This elbow tilts a water cannon's barrel from −50° to 100° and feeds it. Datum: tilt axis x, barrel axis z, y toward the barrel's back.

- Bore 50, 20 bar
- Jet's recoil: 480 N down the barrel
- Bearings: 60 bore, x −44 to −71; dust seal on 65 beside them; 2 mm circlip behind
- Socket: bore 60 from x −76.5, 59 from −87, floor −95.5; 2.5 mm O-rings at −81, −91
- Drive shaft: 25 mm, ends x 59; tang 12 thick to x 49, 1.5 toward −y; 51 N m
- Gearbox neck: bore 42, x 44–64
- Stops: two 10 mm screw heads, x 36–42, radius 31, elevations 70° and −130°
- Nozzle: 54 mm plug on a ring seated at z 81; O-ring z 87.3; flange z 97.5; 4 mm dowel at +x, z 95; union nut M64 × 1.5 from z 84
- Actuator: 6 mm pin at y 77, z 10, fork gap 10.3; 500 N
- Cable clip: M4 at y 61, z 17
- Wet, salty; 1,200 a year

Water turns a right angle here, while pins, stops and threads stick out on all sides. Lost-wax casting in 304 makes that one body; spigot, neck and trunnion are machined afterwards.

Two straight 50 mm bores meet inside a 66 mm ball. The mitre costs a little pressure but keeps the elbow short.

On the drive side a 40 mm trunnion has 1 mm of play in the gearbox neck. A shallow 25.1 mm bore centres the shaft, and a slot 1.5 mm off centre takes the tang one way only.

The stop dog stands 55° below the barrel, 14 mm wide, out to radius 34. At each end of travel it is 25° from a screw head and touches at asin(12/31) = 22.8°, so it stops the barrel 2.2° late.

The neck's mouth widens to 55.2 mm, so the nozzle's O-ring passes the dowel's notch uncut.

The actuator's lug is 10 mm thick and tapers outward. At its root 500 N × 44 mm gives about 21 MPa.

The model, in build123d:

```python
"""Elbow."""

import math
from typing import NamedTuple
from build123d import *

BORE = 50
SWIVEL_BEARING = SEAT_D, HOUSING_BORE, BEARING_W = 60, 78, 10  # 71812, angular contact, back to back: each pair stands as wide as 49 against the recoil
SPACER_W = 7
BEARING_PAIR = 2 * BEARING_W + SPACER_W
SHOULDER_D = 65
CLIP_GROOVE_D = 57
CLIP_T = 2
CLIP_GROOVE_W = 2.15
SEAL_DEPTH = 2
SEAL_GROOVE_W = 3.3
SEAL_BORE = 59
BARRIER_BORE = 60
SEAL_START = 4.5
BARRIER_AT = 10
WEEP_AT = 14.7
SEAL_AT = 20
SPIGOT_END = 23.5
TILT_SHOULDER = 44
SLIP, TIGHT, SEAL_GAP = 0.08, 0.01, 0.4  # on the diameter; TIGHT is a k5 seat, and SEAL_GAP keeps a seal land off its bore when the bearings rock
TILT_BEARING = SHAFT_D, TILT_SEAT_D, TILT_BEARING_W = 25, 47, 12  # 6005
DRIVE_TANG_T = 12
DRIVE_TANG_L = 10
TANG_OFFSET = 1.5
SHAFT_PILOT_D, SHAFT_PILOT_H = SHAFT_D + 0.1, 4  # the bore in the trunnion's end that centres the shaft
BALL_D, BARREL_D, TRUNNION_D, TRUNNION_END = 66, 62, 40, 62
DOG_AT, DOG_W, DOG_R, DOG_X = 55, 14, 34, (30, 40)  # the dog stands this far below the barrel
NECK_FLOOR, NECK_THREAD, NECK_RAMP, NECK_END = 81, 83.5, 92, 97
JOINT_D = 54
JOINT_MOUTH_D = 55.2
JOINT_GAP = 0.5
DOWEL_D = 4
DOWEL_Z = 95
NOTCH_PLAY = 0.05
NUT_THREAD = 64
ROD_Y = 77
ROD_PIN_Z = 10
PIN_D = 6
LUG_T = 10
EYE_R = 7
CONDUIT_CLIP_Y = 61
PITCHES = {3: 0.5, 4: 0.7, 5: 0.8, 6: 1, 8: 1.25, 10: 1.5}
X, Y, Z = Vector(1, 0, 0), Vector(0, 1, 0), Vector(0, 0, 1)
UP = (Align.CENTER, Align.CENTER, Align.MIN)


def tan(degrees):
    return math.tan(math.radians(degrees))


def facing(at, way):
    """The place of a screw or fitting whose own +Z looks along way."""
    return Plane(Vector(at), z_dir=Vector(way)).location


def chamfered(points):
    """A closed contour in which each (r, z, chamfer) has become the chamfer's two ends."""
    contour = []
    for before, point, after in zip(points[-1:] + points, points, points[1:] + points[:1]):
        ways = [(Vector(*other[:2]) - Vector(*point[:2])).normalized() * point[2] for other in (before, after)] if len(point) > 2 else [Vector()]
        contour += [(point[0] + way.X, point[1] + way.Y) for way in ways]
    return contour


def half_section(points, grooves=()):
    """The section of a round piece about Z, less its grooves (from, to, root diameter)."""
    with BuildSketch(Plane.XZ) as sketch:
        Polygon(*chamfered(points), align=None)
        for start, end, root in grooves:
            with Locations((root / 2, start)):
                Rectangle(5, end - start, align=Align.MIN, mode=Mode.SUBTRACT)
    return sketch.sketch


def spindle(at, way, steps):
    """A round boss, recess or pin along way, from its (radius, distance) corners."""
    section = Wire.make_polygon([(r, 0, z) for r, z in [(0, steps[0][1]), *steps, (0, steps[-1][1])]])
    return Solid.revolve(Face(section), 360, Axis.Z).moved(facing(at, way))


class Drilling(NamedTuple):
    """A hole from at, along a direction. With thread it is tapped that deep; sink is a countersink's diameter."""

    at: Vector
    along: Vector
    d: float
    depth: float
    thread: float = 0
    fine: float = 0
    sink: float = 0
    point: float = 140

    @property
    def pitch(self):
        return self.fine or PITCHES[self.d]

    @property
    def drill(self):
        return round(self.d - self.pitch + 0.01, 1) if self.thread else self.d


def drilled(holes):
    """What the drills, taps and countersinks take away."""
    cuts = []
    for hole in holes:
        r, core = hole.d / 2, hole.drill / 2
        mouth = [(hole.sink / 2, -0.5), (hole.sink / 2, 0), (r, hole.sink / 2 - r)] if hole.sink else [(r, -0.5)]
        thread = [(r, hole.thread), (core, hole.thread)] if 0 < hole.thread < hole.depth else []
        end = (core if thread else r, hole.depth)
        section = Wire.make_polygon([(u, 0, v) for u, v in [(0, -0.5), *mouth, *thread, end, (0, hole.depth + core / tan(hole.point / 2))]])
        cuts.append(Solid.revolve(Face(section), 360, Axis.Z).moved(facing(hole.at, hole.along)))
    return cuts


def spigot(shoulder, clip):
    """A swivel spigot from its shoulder to its end: bearing seat, circlip land, barrier land and seal land."""
    seat, slip, barrier, land = (SEAT_D + TIGHT) / 2, (SEAT_D - SLIP) / 2, (BARRIER_BORE - SEAL_GAP) / 2, (SEAL_BORE - SEAL_GAP) / 2
    step = shoulder + BEARING_PAIR
    return [(SHOULDER_D / 2, shoulder, 0.8), (seat, shoulder), (seat, step), (slip, step + 0.5), (slip, clip + SEAL_START - 1), (barrier, clip + SEAL_START), (barrier, clip + WEEP_AT - 1), (land, clip + WEEP_AT), (land, clip + SPIGOT_END, 0.8), (BORE / 2, clip + SPIGOT_END, 0.5)]


def spigot_grooves(clip):
    rings = [(clip + at - SEAL_GROOVE_W / 2, clip + at + SEAL_GROOVE_W / 2, bore - 2 * SEAL_DEPTH) for at, bore in ((BARRIER_AT, BARRIER_BORE), (SEAL_AT, SEAL_BORE))]
    return [(clip + CLIP_T - CLIP_GROOVE_W, clip + CLIP_T, CLIP_GROOVE_D), *rings]


def room(steps):
    """The section of a stepped bore from its (radius, height) corners."""
    return half_section([(0, steps[0][1]), *steps, (0, steps[-1][1])])


TILT_CLIP = TILT_SHOULDER + BEARING_PAIR
ELBOW_SPIGOT = [(BALL_D / 2, TILT_SHOULDER - 7), (SHOULDER_D / 2, TILT_SHOULDER - 6.5), *spigot(TILT_SHOULDER, TILT_CLIP)]
NECK_RELIEF = (NECK_THREAD - 3.5, NECK_THREAD, BARREL_D - 0.5)
ELBOW_NECK = [(BARREL_D / 2, NECK_RELIEF[0]), (NUT_THREAD / 2, NECK_RELIEF[0]), (NUT_THREAD / 2, NECK_END, 1)]
NECK_SOCKET = [(JOINT_MOUTH_D / 2 + 0.3, NECK_END), (JOINT_MOUTH_D / 2, NECK_END - 0.3), (JOINT_MOUTH_D / 2, NECK_RAMP), (JOINT_D / 2, NECK_RAMP - 1), (JOINT_D / 2, NECK_FLOOR)]  # its mouth lets the O-ring by the notch uncut
NOTCH_FLOOR = DOWEL_Z - DOWEL_D / 2 - JOINT_GAP
SPIGOT_FRAME = Plane((0, 0, 0), x_dir=Z, z_dir=-X)
LUG_HOLES = [Drilling(Vector(LUG_T / 2, ROD_Y, ROD_PIN_Z), -X, PIN_D + 0.1, LUG_T), Drilling(Vector(0, CONDUIT_CLIP_Y, ROD_PIN_Z + EYE_R), -Z, 4, 12, thread=9.5)]


def elbow_casting(spigot_outside, neck_outside, trunnion_end):
    """The outside, given that of its spigot and its neck."""
    with BuildPart() as elbow:
        with BuildSketch(Plane((0, 0, 0), x_dir=-Z, z_dir=Y)):
            with BuildLine():
                shoulder = -math.sqrt(BALL_D**2 - TRUNNION_D**2) / 2
                ball = RadiusArc((TRUNNION_D / 2, shoulder), (BALL_D / 2, 0), -BALL_D / 2)
                Polyline(*chamfered([(BALL_D / 2, 0), *spigot_outside, (0, spigot_outside[-1][1]), (0, -trunnion_end), (TRUNNION_D / 2, -trunnion_end)]), ball @ 0)
            make_face()
        revolve(axis=Axis.X)
        revolve(room([(BARREL_D / 2, 0), *neck_outside]))
        with Locations(Location((DOG_X[0], 0, 0), (DOG_AT, 0, 0))):
            Box(DOG_X[1] - DOG_X[0], DOG_W, DOG_R, align=(Align.MIN, Align.CENTER, Align.MIN))
        with BuildSketch(Plane.YZ):
            with Locations((ROD_Y, ROD_PIN_Z)):
                Circle(EYE_R)
            Polygon((26, ROD_PIN_Z - 20), (ROD_Y, ROD_PIN_Z - EYE_R), (ROD_Y, ROD_PIN_Z + EYE_R), (26, ROD_PIN_Z + EYE_R), align=None)
        extrude(amount=LUG_T / 2, both=True)
    return elbow.part


def elbow_passage(spigot_end, neck_end):
    """The waterway inside, mitred within and round without."""
    r = BORE / 2
    with BuildPart() as passage:
        Sphere(r + 0.2)
        Cylinder(r, neck_end, align=UP)
        with Locations(SPIGOT_FRAME.location):
            Cylinder(r, spigot_end, align=UP)
    return passage.part


def groove_rings(grooves):
    with BuildPart() as rings:
        for start, end, root in grooves:
            revolve(half_section([(root / 2, start), (root / 2 + 5, start), (root / 2 + 5, end), (root / 2, end)]))
    return rings.part


with BuildPart() as elbow:
    add(elbow_casting([*ELBOW_SPIGOT[:-1], ELBOW_SPIGOT[-1][:2]], ELBOW_NECK, TRUNNION_END))
    add(elbow_passage(TILT_CLIP + SPIGOT_END + 1, NECK_END + 1), mode=Mode.SUBTRACT)
    add([groove_rings(spigot_grooves(TILT_CLIP)).moved(SPIGOT_FRAME.location), groove_rings([NECK_RELIEF])], mode=Mode.SUBTRACT)
    revolve(room(NECK_SOCKET), mode=Mode.SUBTRACT)
    with Locations((0, 0, NOTCH_FLOOR)):
        Box(NUT_THREAD, DOWEL_D + NOTCH_PLAY, NUT_THREAD, align=(Align.MIN, Align.CENTER, Align.MIN), mode=Mode.SUBTRACT)
    with Locations((TRUNNION_END, -TANG_OFFSET, 0)):
        Box(SHAFT_PILOT_H + DRIVE_TANG_L, DRIVE_TANG_T + 0.1, 2 * TRUNNION_D, align=(Align.MAX, Align.CENTER, Align.CENTER), mode=Mode.SUBTRACT)
    add(spindle(X * TRUNNION_END, -X, [(SHAFT_PILOT_D / 2 + 1.5, -1), (SHAFT_PILOT_D / 2, 0.5), (SHAFT_PILOT_D / 2, SHAFT_PILOT_H)]), mode=Mode.SUBTRACT)
    add(drilled(LUG_HOLES), mode=Mode.SUBTRACT)

result = elbow.part
```
